Two plates on the tail of a cam lock carry a cable's nipple between them as a crank pin. This is the outer plate, which also lets a spring ball hold the key at both ends of its 90° turn.

Positions are from the plug's axis with the key at "locked": y towards the cable, z up.

- Plug: 8 mm square, sides upright and level, ending 0.8 mm beyond the 15 mm spacer on which the plate lies; an M8 flange nut clamps the plate from outside
- Nipple: 4 mm in diameter, must swivel; at (−8.5, −8.5), moving to (8.5, −8.5) when unlocked
- Ball: fixed at (12.7, −12.7), pressing on the nut's side with 7 to 14 N; 3.5 mm in diameter, standing out 1 mm
- Springs turn the unlocked plug back with up to 0.18 N m; the key may need 1 N m at most
- A forced key puts 88 N on this plate's half of the nipple
- Free radius: 28 mm
- Dry indoor cabinet; 1,500 a year

The ball needs a seat at each end of the turn, and the nipple a bearing that turns with the plug. A flat disc does both. It is laser-cut from 1.2 mm DC01 and zinc-plated, with no forming.

The thickness exceeds the 0.8 mm of square that enters it, so the nut clamps the disc and not the plug. The square hole is 8.2 mm. The nipple's hole is 4.2 mm, which leaves 0.2 mm for swivelling; a forced key loads it with only 88 / (4 × 1.2) ≈ 18 MPa.

Two 2.8 mm holes lie 18 mm from the axis, 90° apart. The 3.5 mm ball sinks 0.7 mm into them and bears on the rim at a slope of 1.33. At 7 N it holds 7 × 1.33 × 18 ≈ 0.17 N m, just short of the springs' 0.18, so friction must cover the rest. At 14 N the ball alone holds about 0.34 N m, which leaves room under the key's 1 N m.

The 43 mm outside diameter leaves 2.1 mm of metal beyond these holes. There are two further holes, of 3 and 2 mm.

CAD program (FreeCAD, mm):

```python
"""Detent disc, with the key at "locked": x points down, y towards the cable, z from the nut's side towards the key."""

import FreeCAD as App
import Part
from FreeCAD import Vector
from math import cos, radians, sin

SQUARE_HOLE = 8.2
KEY_TURN = 90
DISC = (43, 1.2)
DISC_HOLES = [(3, 0, -18.5), (2, 15.5, 3.5)]  # diameter, down, towards the cable
NIPPLE_HOLE = 4.2
NIPPLE_R = 12
DETENT_HOLE, DETENT_R = 2.8, 18


def swung(point, angle):
    """A point (x, y) turned about the z axis."""
    c, s = cos(radians(angle)), sin(radians(angle))
    return point[0] * c - point[1] * s, point[0] * s + point[1] * c


def drum_plate(size, holes=()):
    """A round plate on the plug's square."""
    plate = Part.makeCylinder(size[0] / 2, size[1])
    height = size[1] + 2
    cuts = [Part.makeBox(SQUARE_HOLE, SQUARE_HOLE, height, Vector(-SQUARE_HOLE / 2, -SQUARE_HOLE / 2, -1))]
    for d, x, y in holes:
        cuts.append(Part.makeCylinder(d / 2, height, Vector(x, y, -1)))
    return plate.cut(cuts)


detents = [(DETENT_HOLE, *swung((DETENT_R, 0), side * KEY_TURN / 2)) for side in (-1, 1)]

result = drum_plate(DISC, [*DISC_HOLES, (NIPPLE_HOLE, *swung((NIPPLE_R, 0), -KEY_TURN / 2)), *detents])
Part.show(result)
```
